Four uprights carry a tubular hand rail round a robot's neck; handlers catch the robot by it, and a gantry lifts it there. That makes 120 a year.

Each upright stands on an aluminium deck, z = 0, and an M6 screw comes up through the deck and enters it by 12 mm. The rail is a 14 mm tube of tempered 42CrMo4, with a 3 mm wall and its axis at z = 58.8. It has a 10.2 hole right through for the upright, and the two must never come loose. On top, the front pair takes lifting eyes with M6 x 12 shanks and the rear pair takes M6 blanking screws. Eyes and blanks must seat clear of the tube. A cover below has 10.6 holes.

The two pairs stand 80 mm apart, and the rail's rear bar lies 156 mm behind the rear pair. When handlers hold the robot up by the rear bar with 1,275 N, each rear upright is pulled with 1.88 kN and each front one pressed with 1.24 kN.

I take the rail's own steel, 42CrMo4, so that the weld joins like to like. It needs preheating, and tempering straight after the weld, some 30 °C below the heat at which the tube was tempered; else the steel beside the weld stays hard and may crack.

The hole in the tube sets a 10 mm bar. The upright goes right through the tube and is welded above and below, which holds better than a butt joint on a thin wall. It is 66.3 long, so its top stands 0.5 above the tube and the eye seats on the post, not on the round of the rail.

Both ends have M6 threads, in holes 15.6 deep, enough for the 12 mm that enter. Round the thread 10 mm bar leaves 50 mm² of steel: 1,880 / 50 = 38 MPa, so the direct load is slight. Bending is not. On each side 638 N at 156 mm bends the rail over its rear upright with 99 N m, and by their stiffness the upright takes about a quarter of it, 25 N m. On the tapped section's 85 mm³ that makes 290 MPa, and 330 with the pull. The tempered steel yields at 750, so it holds, but the bar must be bought tempered, as the tube is.

There is nothing else to shape. The bar is faced and tapped in a collet, welded and tempered. Then the upper bead is ground flush with the upright's end, or the eye's 13 mm collar would sit on it, and a tap is run through the upper thread, which the weld shrinks and scales. With its threads plugged, the upright is painted with the rail.

The part in build123d (millimetres):

```python
"""Rail post."""

import math
from dataclasses import dataclass
from typing import NamedTuple
from build123d import *

def sin(degrees):
    return math.sin(math.radians(degrees))


def cos(degrees):
    return math.cos(math.radians(degrees))


def polar(radius, degrees):
    return radius * cos(degrees), radius * sin(degrees)


NECK_Z = 452  # neck pitch axis
WRIST_DROP = 47
SLIP = 0.02  # play of a bearing's outer ring, a gear's pilot and a dowel's free end
DOWEL_OUT = 3.8  # a dowel stands this far out of each module's output face
HEAD = 4  # a strain wave module's output face stands this far before its bearing


class Bolts(NamedTuple):
    """A bolt circle."""
    thread: float
    pcd: float
    count: int
    start: float = 0

    @property
    def angles(self):
        return [self.start + 360 * k / self.count for k in range(self.count)]

    @property
    def spots(self):
        return [polar(self.pcd / 2, a) for a in self.angles]

    def between(self, d, count):
        """Dowels on the same circle, half way between the screws."""
        return Bolts(d, self.pcd, count, self.start + 180 / self.count)


class Slots(NamedTuple):
    """Radial slots with round ends."""
    width: float
    inner: float  # radii of the ends' centres
    outer: float
    angles: list


class Bearing(NamedTuple):
    bore: float
    od: float
    width: float
    grams: float

    @property
    def size(self):
        return f"{self.bore}x{self.od}x{self.width}"


class Motor(NamedTuple):
    od: float
    stack: float
    length: float  # over the end windings
    gap: float  # the stator's bore
    bore: float  # the rotor's bore
    rim: float
    rated: float
    peak: float
    rpm: float
    grams: tuple  # stator, rotor


class Cup(NamedTuple):
    """A strain wave component set, ordered with a plain large bore for a hollow shaft."""
    size: int
    ratio: int
    od: float
    width: float
    depth: float  # output face to circular spline
    boss: float
    bore: float  # of the boss, H6: it centres the cup
    ring_bolts: Bolts
    boss_bolts: Bolts
    dowel: Bolts
    rated: float
    peak: float
    grams: tuple  # circular spline, flexspline, wave generator
    series: str = "standard"


class Driver(NamedTuple):
    name: str
    od: float
    bore: float
    thickness: float
    room: float  # for the parts on top
    bolts: Bolts
    inlet: tuple  # the bus comes in here, over the board's top
    outlet: tuple  # and goes on from here
    leads: list  # where the motor's leads come up
    lead_hole: float


SMALL_DRIVER = Driver("Small driver", 38, 13, 1.2, 3.1, Bolts(2, 32, 2), (0, 12.1, 2), (0, -16.3, 0), [(0, 16.3)], 4.5)


@dataclass(eq=False)
class Wave:
    """A hollow strain wave module. Its output face is z = 0, and z runs back to the driver."""
    name: str
    od: float
    bearing: Bearing
    gear: Cup
    motor: Motor
    rotor_bearing: Bearing
    tube: float
    ties: Bolts
    mount: Bolts
    output: Bolts
    driver: Driver
    lead: float  # diameter of the bus lead that goes on through it
    disc: float = 1.2  # the clamp disc's thickness

    def __post_init__(self):
        self.race = self.bearing.od + SLIP
        self.flange = (self.bearing.bore + self.bearing.od) // 2 - 2
        self.stepped = self.motor.od < self.gear.od  # then it is mounted by its step, else by its back
        self.tie_z = 2.3 + self.ties.thread
        self.bearing_end = HEAD + self.bearing.width
        self.nose_end = self.bearing_end - 3
        self.cup_z = self.bearing_end + self.disc
        self.ring_z = self.cup_z + self.gear.depth
        self.seam_z = self.ring_z + 3
        self.shield_z = self.ring_z + self.gear.width
        self.front_z = self.shield_z + 1.2  # the rotor's front bearing
        self.plug = self.rotor_bearing.bore - 0.5  # the wave generator's bore
        ring = self.gear.ring_bolts
        self.head_z = self.shield_z + (SHIELD if self.stepped else SHIELD_SEAT)  # where its screws bear; under the windings they lie in pockets
        self.head_pockets = Slots(6.4, ring.pcd / 2 + 3 - ring.thread, self.gear.od / 2 + 1, ring.angles)
        self.coil_z = self.shield_z + ring.thread + 0.5 if self.stepped else round(self.head_z + 0.55 * ring.thread + WINDING_GAP, 1)
        self.stack_z = self.coil_z + (self.motor.length - self.motor.stack) / 2
        self.wall_z = self.coil_z + self.motor.length + 1
        self.rear_z = self.wall_z - 0.6  # the rotor's rear bearing
        self.lip_z = self.rear_z + self.rotor_bearing.width + FLOAT
        self.board_z = self.wall_z + 7.5
        self.mount_z = self.coil_z + 3 if self.stepped else self.board_z + self.driver.thickness + self.driver.room + 1
        self.pilot = self.motor.od + 6 if self.stepped else self.driver.od + 1
        self.dowel = self.gear.dowel  # it pins link, flange and cup together, in place of the sixth screw
        self.dowel_length = round(DOWEL_OUT + self.cup_z + CUP_BOSS)
        self.screws = [spot for k, spot in enumerate(self.output.spots) if k != 3]
        self.ratio = -self.gear.ratio
        self.rated = min(self.gear.rated, 0.7 * self.motor.rated * self.gear.ratio)
        self.peak = min(self.gear.peak, 0.7 * self.motor.peak * self.gear.ratio)


CUP_BOSS = 3  # thickness of a flexspline's boss
SHIELD = 1.4  # the wall between strain wave gear and motor
SHIELD_SEAT = 0.8
WINDING_GAP = 1.2  # from the end windings to a screw's head
FLOAT = 0.7  # room for the wave washer behind a strain wave rotor; the parts' tolerances make it 0.45 to 0.95
MOTOR_40 = Motor(40, 8, 15.2, 25.5, 17, 1.5, 0.1, 0.28, 5000, (61, 22))
CUP_11 = Cup(11, 100, 40, 5, 17.2, 17.5, 8.7, Bolts(2.5, 35, 6), Bolts(2.5, 13, 6, 30), Bolts(2, 14.5, 1, 180), 5, 11, (25, 10, 15))
WRIST = Wave("Wrist", 50, Bearing(20, 36, 8, 40), CUP_11, MOTOR_40, Bearing(10, 15, 4, 2), 7,
             Bolts(2.5, 45, 4), Bolts(2.5, 45, 4, 45), Bolts(2.5, 14.5, 6), SMALL_DRIVER, 3.1)  # also forearm twist and neck
NECK_FACE = NECK_Z - WRIST_DROP
DECK_Z = (NECK_FACE - WRIST.mount_z - 8, NECK_FACE - WRIST.mount_z)
RAIL = (106, -148, 196, 396)  # half width, front, back, height
RAIL_BAR = 14  # tempered chrome-molybdenum tube, which yields at 750 MPa: twice the robot's weight on the rear bar gives 400 at the posts
RAIL_POST = 10
ACROSS = {"X": Plane.YZ, "Y": Plane.XZ, "Z": Plane.XY}
ALONG = {"X": Vector(1, 0, 0), "Y": Vector(0, 1, 0), "Z": Vector(0, 0, 1)}
CUT = Mode.SUBTRACT


def prism(axis, face, a, b):
    return Solid.extrude(Pos(ALONG[axis] * a) * (ACROSS[axis] * face), ALONG[axis] * (b - a))


def disc(d, spot=(0, 0)):
    return Face(Wire.make_circle(d / 2, Plane((*spot, 0))))


def boss(axis, d, a, b, spots=((0, 0),), mode=Mode.ADD):
    add([prism(axis, disc(d, spot), a, b) for spot in spots], mode=mode)


def holes(axis, d, a, b, spots=((0, 0),)):
    boss(axis, d, a, b, spots, CUT)


def tapped(axis, thread, face, way, spots):
    """Blind holes for two diameters of thread."""
    holes(axis, thread, face, face + way * 2.6 * thread, spots)


d = RAIL_POST
length = RAIL[3] + RAIL_BAR / 2 + 0.5 - DECK_Z[1]
thread = 6

with BuildPart() as post:
    boss("Z", d, 0, length)
    tapped("Z", thread, 0, 1, [(0, 0)])
    tapped("Z", thread, length, -1, [(0, 0)])

result = post.part
```
